We need the shell of a reception robot's upper body, 100 a year. Heights are from the floor, x and y from the mast's axis, front is −y.

- **Waist:** the lower edge, at 855, rests on foam in an oval cup, 250.6 × 192.6 inside, centred at y −1.
- **Neck:** at 1,305 a neck with an 85.2 mm spigot and a 98 mm foot presses down on the shell.
- **Arms:** they stand 1.5 mm off the shell, whose faces there pass through x ±160 at height 1,232 and look 7° downward. Through each goes a steel bar, 44 wide, at 1,234 to 1,240. It enters sideways, lifted by 9 mm.
- **Back:** a stop-button housing, 63.6 mm across, at 1,195; hand access to a 102 × 146 computer centred at 1,040.
- **Front:** a 7.9 mm camera barrel at 1,273, looking 12° up.

The mast carries the screen. The shell takes only knocks and the neck's pressure, indoors.

A 450 mm hollow body with a narrow waist and no seam suits rotomoulding, and PA6 takes knocks. The wall is 4 mm.

Such a moulding can stray by 1%, here 4.5 mm. I mould it 12 mm too long and rout the foot at 855. The foot is an oval of 248 × 190, which leaves 1.3 mm all round in the cup, and the foam takes up the height.

The neck's hole is 86 mm, 0.4 mm clear of the spigot all round. Each shoulder gets a flat to match the arm's face and a 60 mm hole: lifted by 9 mm, the bar's corner reaches 28 mm from the hole's centre. The flat stays 1.5 mm off the arm. A lifted arm comes 1.1 mm nearer, so the shell, still loose, is lifted with it; a shell 1% too wide, 1.6 mm a side, then just touches the arms. The button's housing gets 64 mm and the camera 8 mm, drilled along its line of sight.

The opening in the back is 124 × 180 mm, so the computer passes with 11 mm to spare on the left and right. Shallow V grooves, 0.5 mm deep, draw the panel lines, and the inside follows them to keep the wall even.

The model, in build123d:

```python
"""Torso."""

import functools
import math
from bisect import bisect
from build123d import *

SUB = Mode.SUBTRACT
ON_FLOOR = (Align.CENTER, Align.CENTER, Align.MIN)
SIDES = (1, -1)  # the robot faces -y, so its left is +x
TORSO = ((855, 124, -96, 94, -1, 2, 0, 0), (915, 109, -90, 81, -4, 2.1, 0, 0), (980, 105, -96, 77, -5, 2.2, 0, 0),
         (1050, 112, -110, 81, -5, 2.2, 0, 0), (1110, 133, -119, 84, -5, 2.3, 0, 0), (1165, 165, -123, 85, -5, 2.5, 0, 0),
         (1215, 180, -118, 85, -5, 2.6, 0, 0), (1255, 182, -102, 82, -4, 2.6, 0, 0), (1280, 172, -83, 76, -2, 2.6, 0, 0),
         (1296, 140, -64, 66, 0, 2.5, 0, 0), (1305, 96, -52, 54, 1, 2.4, 0, 0))
WALL = 4
EDGE = 4
TORSO_Z = 855
SHOULDER_TOP = 1305
TRIM = 12
LOBE_TURNS = (-30, -150)
PANEL_GROOVE = 0.5
GROOVE_FLANK = 20
TORSO_SEAM = ((66, 820, 0), (66, 1146, 60), (136, 1184, 10), (151, 1320, 0))
TAIL_Y = 210
PAD_X = 160
PAD_Z = 1232
PAD_LEAN = 7
SHOULDER_HOLE = 60
NECK_HOLE = 86
CHEST_HATCH = (124, 180, 12)
CAMERA_Z = 1273
CAMERA_D = 8
CAMERA_RISE = 12
STOP_Z = 1195
WELL_D = 64
AXLE_Y = -28
HOST_Z = 1040


def smooth(rows, count):
    """Rows at even steps, on curves that pass through the given ones and never overshoot them."""
    steps = [math.hypot(b[0] - a[0], max(abs(v - u) for u, v in zip(a[1:], b[1:]))) for a, b in zip(rows, rows[1:])]
    rates = [[(v - u) / h for u, v in zip(a, b)] for a, b, h in zip(rows, rows[1:], steps)]
    slopes = [rates[0], *([2 * p * q / (p + q) if p * q > 0 else 0 for p, q in zip(a, b)] for a, b in zip(rates, rates[1:])), rates[-1]]
    out = []
    for i in range(count):
        s, k = i * sum(steps) / (count - 1), 0
        while k < len(steps) - 1 and s > steps[k]:
            s, k = s - steps[k], k + 1
        t, h = s / steps[k], steps[k]
        out.append([(1 + 2 * t) * (1 - t) ** 2 * a + t * (1 - t) ** 2 * h * p + t * t * (3 - 2 * t) * b + t * t * (t - 1) * h * q
                    for a, b, p, q in zip(rows[k], rows[k + 1], slopes[k], slopes[k + 1])])
    return out


def between(table, value, column=0):
    """The row of a rising table at which that column has that value."""
    i = min(max(bisect([row[column] for row in table], value), 1), len(table) - 1)
    f = (value - table[i - 1][column]) / (table[i][column] - table[i - 1][column])
    return [a + (b - a) * f for a, b in zip(table[i - 1], table[i])]


ROUND = range(90, 450, 10)


def ring(row, turns=ROUND):
    """Points of one section, at angles from +x: a full ellipse. A row's lobe share could swell it into three lobes; the torso's is 0."""
    z, half, front, back, widest, n, lobes, middle = row

    def unit(turn):
        t, u = math.radians(turn), math.radians(turn - 90)
        r = (abs(math.cos(t)) ** n + abs(math.sin(t)) ** n) ** (-1 / n) * (1 + lobes * (0.156 * math.cos(3 * u) - 0.011 * math.cos(6 * u)))
        return r * math.cos(t), r * math.sin(t)

    xs, ys = zip(*map(unit, range(-90, 91, 3)))
    spots = [(x / max(xs), 2 * (y - min(ys)) / (max(ys) - min(ys)) - 1) for x, y in map(unit, turns)]
    return [Vector(middle + half * x, widest + y * (back - front) / 2 + y * y * ((back + front) / 2 - widest), z) for x, y in spots]


def hoop(points):
    return Wire([Edge.make_spline(points, periodic=True, parameters=list(range(len(points) + 1)))])


@functools.cache
def net(rows):
    """A skin's lines from end to end as points with their outward normals."""
    fine = smooth(rows, 10 * len(rows))
    grid, last = [ring(row) for row in fine], len(fine) - 1
    return [[(row[j], (row[(j + 1) % len(row)] - row[j - 1]).cross(grid[min(i + 1, last)][j] - grid[max(i - 1, 0)][j]).normalized())
             for i, row in enumerate(grid)] for j in range(len(ROUND))]


@functools.cache
def inset_lines(rows, inset):
    return [[tuple(point - normal * inset) for point, normal in line] for line in net(rows)]


def section(rows, z, inset):
    return hoop([Vector(*between(line, z, 2)) for line in inset_lines(rows, inset)])


@functools.cache
def hull(rows, low, high, inset=0, count=20):
    """The solid between two heights whose side lies inset inside the skin."""
    steps = [(sum(z for x, y, z in row) / len(row), i) for i, row in enumerate(zip(*inset_lines(rows, inset)))]
    first, last = between(steps, low)[1], between(steps, high)[1]
    return Solid.make_loft([section(rows, between(steps, first + (last - first) * k / (count - 1), 1)[0], inset) for k in range(count)])


@functools.cache
def moulding(rows, low, high, inset=0, break_top=True, count=40):
    """The outside of a rotomoulded shell or, with an inset, the room in it: flat ends with broken edges."""
    edge = EDGE - 0.6 * inset
    ends = [(low + inset, edge), (high - inset, -edge * break_top)]
    side = hull(rows, *(z + rise for z, rise in ends), inset, count)
    chamfers = [Solid.make_loft([section(rows, z, inset + edge), section(rows, z + rise, inset)], ruled=True) for z, rise in ends if rise]
    outer = lambda face: face.geom_type != GeomType.PLANE or any(abs(face.center().Z - z) < 0.01 for z, rise in ends)
    return Solid(Shell([face for solid in (side, *chamfers) for face in solid.faces() if outer(face)]))


def seat(rows, z, turn, aside=0):
    """The plane that touches the skin at a height and an angle, moved aside along the skin; its z points outward."""
    fine = smooth(rows, 10 * len(rows))
    a, b = ring(between(fine, z), (turn - 0.5, turn + 0.5))
    turn += aside / (b - a).length
    a, point, b = ring(between(fine, z), (turn - 0.5, turn, turn + 0.5))
    rise = ring(between(fine, z + 2), [turn])[0] - ring(between(fine, z - 2), [turn])[0]
    return Plane(point, x_dir=(b - a).normalized(), z_dir=(b - a).cross(rise)).location


def outline(corners):
    """A face through corners (x, y) or (x, y, radius)."""
    points, bends = [Vector(*c[:2]) for c in corners], []
    for i, corner in enumerate(corners):
        p, r = points[i], corner[2] if len(corner) > 2 else 0
        u, v = (points[i - 1] - p).normalized(), (points[(i + 1) % len(points)] - p).normalized()
        half = math.radians(u.get_angle(v)) / 2
        bends.append((p + u * r / math.tan(half), p + (u + v).normalized() * (r / math.sin(half) - r), p + v * r / math.tan(half)) if r else (p,))
    edges = []
    for bend, after in zip(bends, bends[1:] + bends[:1]):
        edges += [Edge.make_three_point_arc(*bend)] if len(bend) > 1 else []
        edges += [Edge.make_line(bend[-1], after[0])] if (after[0] - bend[-1]).length > 1e-6 else []
    face = Face(Wire(edges))
    return face if face.normal_at().Z > 0 else -face


def both_sides(half):
    return [*half, *[(-c[0], *c[1:]) for c in half[::-1]]]


def oblong(w, h, r=0):
    return outline(both_sides([(w / 2, -h / 2, r), (w / 2, h / 2, r)]))


def pegs(spots, d, low, high, plane=Plane.XY, mode=Mode.ADD):
    with Locations(*[plane.location * Pos(x, y, low) for x, y in spots]):
        Cylinder(d / 2, high - low, align=ON_FLOOR, mode=mode)


def holes(spots, d, low, high, plane=Plane.XY):
    pegs(spots, d, low, high, plane, SUB)


@functools.cache
def seam_lines(rows, low, high, half=None):
    """Places along the lines where the skin meets an outline as seen from the front or, without one, two upright planes, which the torso does not use."""
    if half:
        sheets = [Face.extrude(Plane.XZ.offset(200) * edge, (0, 400, 0)) for edge in outline([*half, *[(-x, z, r) for x, z, r in half[::-1] if x]]).edges()]
    else:
        sheets = [Pos(0, AXLE_Y) * Rot(0, 0, turn) * (Plane.YZ.offset(TAIL_Y - AXLE_Y) * oblong(400, 600)) for turn in LOBE_TURNS]
    skin, lines = hull(rows, low, high, 0, 40).faces().filter_by(GeomType.BSPLINE)[0], []
    edges = sorted((edge for sheet in sheets for edge in skin.intersect(sheet) or []), key=lambda edge: (edge @ 0.5).dot(Vector(3, 2, 1)))
    for line in Wire.combine(edges, 0.01):
        count, closed = round(line.length / 7), line.is_closed
        spots = [line @ (k / count) for k in range(count + 1)]
        ways = [b - a for a, b in zip([spots[-2 * closed], *spots], [*spots[1:], spots[-1]])]
        lines.append(([Plane(spot, x_dir=way, z_dir=skin.normal_at(spot)) for spot, way in zip(spots[:count + 1 - closed], ways)], closed))
    return lines


def grooved(form, lines, depth, inset):
    """A shell's outside with a V groove along these lines or, with an inset, the room in it, where the wall follows the groove."""
    flank = math.radians(GROOVE_FLANK)
    apex, top = -depth - inset / math.cos(flank), 1 - inset
    corners = [(0, 0, apex), *[(0, s * (top - apex) / math.tan(flank), top) for s in SIDES]]
    with BuildPart() as shell:
        add(form)
        for places, closed in lines:
            rails = [Edge.make_spline([place.from_local_coords(corner) for place in places], periodic=closed, parameters=list(range(len(places) + closed))) for corner in corners]
            ends = [] if closed else [Face(Wire.make_polygon([rail @ t for rail in rails])) for t in (0, 1)]
            add(Solid(Shell([*map(Face.make_surface_from_curves, rails, rails[1:] + rails[:1]), *ends])), mode=SUB)
    return shell.part


def up(z):
    return Plane.XY.offset(z)


CENTRE = [(0, 0)]
STOP = seat(TORSO, STOP_Z, 90)
CAMERA = Pos(seat(TORSO, CAMERA_Z, -90).position) * Rot(90 - CAMERA_RISE, 0, 0)
CHEST = Plane((0, 0, HOST_Z), x_dir=(-1, 0, 0), z_dir=(0, 1, 0))
PADS = [Plane((s * PAD_X, 0, PAD_Z), x_dir=(0, s, 0), z_dir=(s * math.cos(math.radians(PAD_LEAN)), 0, -math.sin(math.radians(PAD_LEAN)))) for s in SIDES]


@functools.cache
def torso_form(inset=0):
    form = moulding(TORSO, TORSO_Z - TRIM, SHOULDER_TOP, inset, False)
    for pad in PADS:  # a flat under each upper arm
        form -= Solid.extrude(pad.offset(-inset) * oblong(400, 400), pad.z_dir * 60)
    return grooved(form, seam_lines(TORSO, TORSO_Z - TRIM - 1, SHOULDER_TOP, TORSO_SEAM), PANEL_GROOVE, inset)


with BuildPart() as torso:
    add(torso_form())
    add(torso_form(WALL), mode=SUB)
    split(bisect_by=up(TORSO_Z))
    holes(CENTRE, NECK_HOLE, SHOULDER_TOP - WALL - 1, SHOULDER_TOP + 1)
    with Locations(*PADS):
        Cylinder(SHOULDER_HOLE / 2, 4 * WALL, mode=SUB)
    with Locations(CAMERA):
        Cylinder(CAMERA_D / 2, 5 * WALL, mode=SUB)
    with Locations(STOP):
        Cylinder(WELL_D / 2, 4 * WALL, mode=SUB)
    extrude(CHEST * oblong(*CHEST_HATCH), 150, mode=SUB)

result = torso.part
```
